The left thigh of a walking toy robot joins the shin to a swinging guide link above it. It comes from a construction kit, so spare holes for other figures are welcome: 3.5 mm, on a 7 mm pitch where possible.

Origin on the crank pin's axis at the knee, y up the thigh, x to the rear. The two pieces that it joins lie on the inner side, 0.8 mm away, on pin collars.
- Shin: two fixed pins, at (0, 7) and (-7, 0). Hexagon ends, 3.65 mm over the corners, 3.45 mm long. No movement.
- Guide link: a pivot at (0, 45.5). A 3.3 mm journal with two barbs, 4.14 mm across, which begin 3.75 mm from the collar. It turns some 38 degrees to and fro.

If the foot jams, the guide pushes or pulls with 4.4 N across the thigh. Indoor use, in sun. 100,000 a year.

A stiff, light link with three working holes is a job for injection-moulded ABS. The plate is 4.4 mm thick and hollow from the inner side, with a 1.4 mm face and 1.2 mm rims. Bosses round the holes give the pin collars a seat.

The pivot hole is 3.5 mm for 3.6 mm of its depth, then widens to 4.5 mm so that the barbs can spring out. The shin's holes are plain, and the hexagon corners bite in them.

The link is 7.2 mm wide at the top eye and about 10 mm at y = 15. There the jammed foot's load gives 4.4 x 30.5 = 134 N mm, and on a section modulus of some 50 mm³ that is under 3 MPa.

Four spare holes complete a 7 mm square at the knee and add two up the shank. A small nick marks the hole at the origin, so that the builder can tell it from its neighbours.

The model, in build123d:

```python
"""Left thigh."""

import math
from functools import cache
from build123d import *

PITCH = 7
R_LINK = 3.5
T = 4.4  # thickness of a link
RIM = 1.2
FLOOR = 1.4
DRAFT = 1
CORNER, EASE, LEAD_IN = 0.8, 0.4, 0.35
HOLE = 3.5
RECESS_D = 4.5  # takes a barb
PIN_LAND = 3.6
THIGH_L = 45.5


def polar(r, angle, about=(0, 0)):
    return about[0] + r * math.cos(math.radians(angle)), about[1] + r * math.sin(math.radians(angle))


def contour(*marks):
    """An outline, counter-clockwise: (x, y) is an eased corner, (x, y, r) a round about that centre, hollow if r < 0."""
    rounds = [(Vector(m[0], m[1]), m[2] if len(m) > 2 else 0) for m in marks]
    runs = []
    for (a, ra), (b, rb) in zip(rounds, rounds[1:] + rounds[:1]):
        way = (b - a).normalized().rotate(Axis.Z, math.degrees(math.asin((ra - rb) / (b - a).length)))
        out = way.rotate(Axis.Z, -90)
        runs.append([a + out * ra, b + out * rb, way])
    for k, (_, r) in enumerate(rounds):
        if not r:
            trim = CORNER * math.tan(math.radians(runs[k - 1][2].get_angle(runs[k][2])) / 2)
            runs[k - 1][1] -= runs[k - 1][2] * trim
            runs[k][0] += runs[k][2] * trim
    with BuildSketch() as sketch:
        with BuildLine():
            for k, (start, end, _) in enumerate(runs):
                if (runs[k - 1][1] - start).length > 1e-6:
                    TangentArc(runs[k - 1][1], start, tangent=runs[k - 1][2])
                Line(start, end)
        make_face()
    return sketch.sketch


def polygon(points, plane=Plane.XY):
    with BuildSketch(plane) as sketch:
        with BuildLine():
            Polyline(*points, close=True)
        make_face()
    return sketch.sketch


def inset(outline, by, bosses=(), boss_r=R_LINK + 0.1, keep=None):
    """What is left inside a rim, between bosses."""
    with BuildSketch() as sketch:
        add(outline)
        offset(amount=-by)
        if bosses:
            with Locations(*bosses):
                Circle(boss_r, mode=Mode.SUBTRACT)
        if keep:
            add(keep, mode=Mode.SUBTRACT)
    return Sketch([face for face in sketch.faces() if face.area > 6])


def drafted(sketch, z0, z1, mode=Mode.ADD, ease=0, taper=DRAFT):
    """Extrudes a sketch from z0 to z1, narrowing toward z1, where its edge may be rounded."""
    for face in sketch.faces():
        solid = extrude(face if face.normal_at().Z > 0 else -face, abs(z1 - z0), taper=taper, mode=Mode.PRIVATE).solid()
        if ease:
            solid = solid.fillet(ease, solid.faces().sort_by(Axis.Z)[-1].edges())
        add((solid if z1 > z0 else solid.mirror(Plane.XY)).moved(Pos(0, 0, z0)), mode=mode)


def slab(outline, back, face, ease=EASE):
    """A plate, drafted both ways from its parting line."""
    drafted(outline, (back + face) / 2, face, ease=ease)
    drafted(outline, (back + face) / 2, back)


def turn(profile, place=Location(), mode=Mode.ADD):
    """Revolves (r, z) points about the Z axis of a place."""
    add(revolve(polygon(profile, Plane.XZ), Axis.Z, mode=Mode.PRIVATE).moved(place), mode=mode)


def pin_hole(at, back, face, land=None):
    """A hole for a pin that enters at the back; a pivot's barb springs out in a recess beyond the land."""
    r, s = HOLE / 2, math.copysign(1, face - back)
    end = [(r, back + s * land), (RECESS_D / 2, back + s * land), (RECESS_D / 2 + 0.05, face)] if land else [(r, face - s * LEAD_IN), (r + LEAD_IN, face)]
    turn([(0, back), (r + LEAD_IN, back), (r, back + s * LEAD_IN), *end, (0, face)], Pos(*at), Mode.SUBTRACT)


def nick(at, angle, face, depth):
    """A notch in the rim of a hole, by which the builder tells it from its neighbours."""
    drafted(contour((*polar(1, angle, at), 0.5), (*polar(2.5, angle, at), 0.5)), face, face - depth, Mode.SUBTRACT)


def link(outline, holes, back=0, face=T, keep=None):
    """A link's shell: a flat face, hollow from the back between the bosses of its holes."""
    slab(outline, back, face)
    drafted(inset(outline, RIM, holes, keep=keep), back, face - math.copysign(FLOOR, face - back), Mode.SUBTRACT)


@cache
def make_left_thigh():
    holes = [(0, 0), (0, PITCH), (-PITCH, 0), (-PITCH, PITCH), (0, 20.6), (0, THIGH_L - PITCH), (0, THIGH_L)]
    outline = contour((0, 0, 3.6), (6.5, 7), (6.7, 30), (3.6, 39), (0, THIGH_L, 3.6), (-3.6, 15), (-PITCH, PITCH, 3.6), (-PITCH, 0, 3.6))
    with BuildPart() as thigh:
        link(outline, holes)
        for at in holes:
            pin_hole(at, 0, T, PIN_LAND if at == holes[-1] else None)
        nick(holes[0], 90, T, FLOOR)
    return thigh.part


result = make_left_thigh()
```
